Cameras hang from two rails under a drone's battery tray. This part joins the rails to the tray, once near the nose and once near the tail.
- Datum: the tray's underside, on the centreline.
- The rails are 12 mm laminate tubes running fore and aft, 17 mm either side of the centre, axes 11 mm down. They must not slide or turn, and must come out for repair.
- The tray is 3 mm thick. Its two countersunk M3 holes are 29 mm either side of the centre. Screws enter from above, as a battery lies there.
- At a hard landing the 1.5 kg payload pulls the front one down with about 410 N, half from each rail.
- Camera room below is precious.
- 300 a year.

Two screws can do both jobs. A 2 mm slit runs from each rail seat to the outer end. The screw passes freely through the upper jaw and threads into the lower one, so tightening it holds the hanger to the tray and clamps the rail.

The seats are reamed to 12.1 mm, so the jaws close only a little before they grip the laminate.

The body is 68 mm wide, 20 mm high and 8 mm thick, which leaves 2.95 mm under each seat. The upper jaw is loose on the screw, so each screw carries its rail's whole 205 N through the lower jaw, 12 mm out from the rail's axis. That puts 2,460 N mm on a section of 8 x 2.95 mm, about 210 MPa; 6061-T6 yields near 275 MPa, only 1.3 times as much. Tightening bends the same section. To take up the 0.1 mm of play, the lower jaw's lip, 6.5 mm above that section, must tilt inward by 0.015 rad; over the 6 mm or so that bend, this takes about 250 MPa. With the landing that makes up to 460 MPa, so in 6061-T6 the part as drawn is too weak. It must be made of 7075-T6, which yields near 500 MPa. Even then the screws are turned only until the rail neither slides nor turns. The lower jaw gives an M3 x 20 screw about 5 mm of thread.

A 12 mm hole between the seats takes out weight. The part is milled from flat bar and anodised.

The model, in FreeCAD:

```python
"""Rail hanger. Each screw holds it to the tray and draws a slit shut on a rail."""

import FreeCAD as App
import Part
from FreeCAD import Vector

M3_CLEAR = 3.4
TUBE_PLAY = 0.1
SLIT = 2
RAIL_D = 12
RAIL_X = 17
RAIL_Z = -11
HANGER_W = 68
HANGER_H = 20
HANGER_T = 8
HANGER_SCREW_X = 29


def both(width):
    return -width / 2, width / 2


def cross_hole(x, radius):
    return Part.makeCylinder(radius, HANGER_T, Vector(x, -HANGER_T / 2, RAIL_Z), Vector(0, 1, 0))


HANGER_WAY = 12

half = HANGER_W / 2
hanger = Part.makeBox(HANGER_W, HANGER_T, HANGER_H, Vector(-half, -HANGER_T / 2, -HANGER_H))
corners = [
    e for e in hanger.Edges
    if abs(e.CenterOfMass.x) > half - 0.01 and e.CenterOfMass.z < -HANGER_H + 0.01
]
hanger = hanger.makeFillet(3, corners)

cuts = [cross_hole(x, (RAIL_D + TUBE_PLAY) / 2) for x in both(2 * RAIL_X)]
cuts.append(cross_hole(0, HANGER_WAY / 2))
slit_l = half + 1 - RAIL_X
for x in both(RAIL_X + half + 1):
    cuts.append(Part.makeBox(slit_l, HANGER_T, SLIT,
                             Vector(x - slit_l / 2, -HANGER_T / 2, RAIL_Z - SLIT / 2)))
for x in both(2 * HANGER_SCREW_X):
    cuts.append(Part.makeCylinder(M3_CLEAR / 2, -RAIL_Z, Vector(x, 0, RAIL_Z)))
    cuts.append(Part.makeCylinder(1.5, HANGER_H + 2, Vector(x, 0, -HANGER_H - 1)))

for tool in cuts:
    hanger = hanger.cut(tool)

result = hanger.removeSplitter()
Part.show(result)
```
